A toy rover has a wheel that lies crosswise under its belly and turns all the time. Your part is the shaft that links this wheel to its bevel gear.

The datum is the point where this shaft's axis meets the main axle's, which is up to 2.4 mm thick there. The bevel gear fills 2.9 to 7.2 mm from it, and the wheel's hub fills 16.4 to 21.8. Both have 1.97 mm bores, widened to 2.4 at the mouths. Between them are two greased plastic notches, 2.55 mm wide, at 7.3 to 8.9 and 14.6 to 16.2 mm.

A jammed wheel puts 40 mN·m through the shaft. On landing the wheel carries about 0.5 N. The speed is 52 rpm, and the distance between gear and wheel must be right as pressed. Yearly need: 100,000.

Gear and wheel sit outside the two notches, so each is pressed on from its own end. A 2.4 mm body from 7.2 to 16.4 mm runs in the notches, and its two shoulders stop the gear and the wheel. The distance between them is therefore made in the shaft's tool and doesn't depend on the person at the press.

Beyond the shoulders the ends are 2 mm, with a rolled knurl under each bore. Jammed, they carry 16 × 40/(π × 2³) = 25 MPa. The wheel's middle overhangs its notch by about 3 mm, so 0.5 N bends the shaft by next to nothing.

The shaft ends flush with the gear's nose at 2.9 mm, which leaves 1.7 mm to the main axle's surface. It is 18.9 mm long, headed from C10C wire and nickel plated. Short cones at the shoulders fit the widened mouths of the bores.

The part in FreeCAD (millimetres):

```python
"""Cross shaft. The mitre gear and the wheel each go on from their own end, onto a knurl and up to the body's shoulder. The knurls stand 0.1 proud of the 2 mm ends and are not drawn."""

import FreeCAD as App
import Part
from FreeCAD import Vector

BODY_D = 2.4
SHAFT_D = 2
STEP_L = 0.35
HUB_PROUD = 0.4
TYRE_W = 3.4
WHEEL_L = 5.4
CROSS_AHEAD = 18.5
CROSS_HUB = CROSS_AHEAD - TYRE_W / 2 - HUB_PROUD
MITRE_NOSE = 2.9
MITRE_BACK = 7.2


def turned(points):
    """Revolves a section of (radius, height) about the z axis."""
    section = [Vector(r, 0, z) for r, z in points]
    face = Part.Face(Part.makePolygon(section + section[:1]))
    return face.revolve(Vector(0, 0, 0), Vector(0, 0, 1), 360)


def stepped(*lengths):
    """The section of a shaft from (diameter, start, end) of each length; cones join them, and both ends are chamfered."""
    side = [(d / 2, z) for d, start, end in lengths for z in (start, end)]
    (first_r, first), (last_r, last) = side[0], side[-1]
    return [(0, first), (first_r - 0.2, first), (first_r, first + STEP_L), *side[1:-1], (last_r, last - STEP_L), (last_r - 0.2, last), (0, last)]


CROSS_PROFILE = stepped((SHAFT_D, MITRE_NOSE, MITRE_BACK - STEP_L), (BODY_D, MITRE_BACK, CROSS_HUB), (SHAFT_D, CROSS_HUB + STEP_L, CROSS_HUB + WHEEL_L))

result = turned(CROSS_PROFILE)
Part.show(result)
```
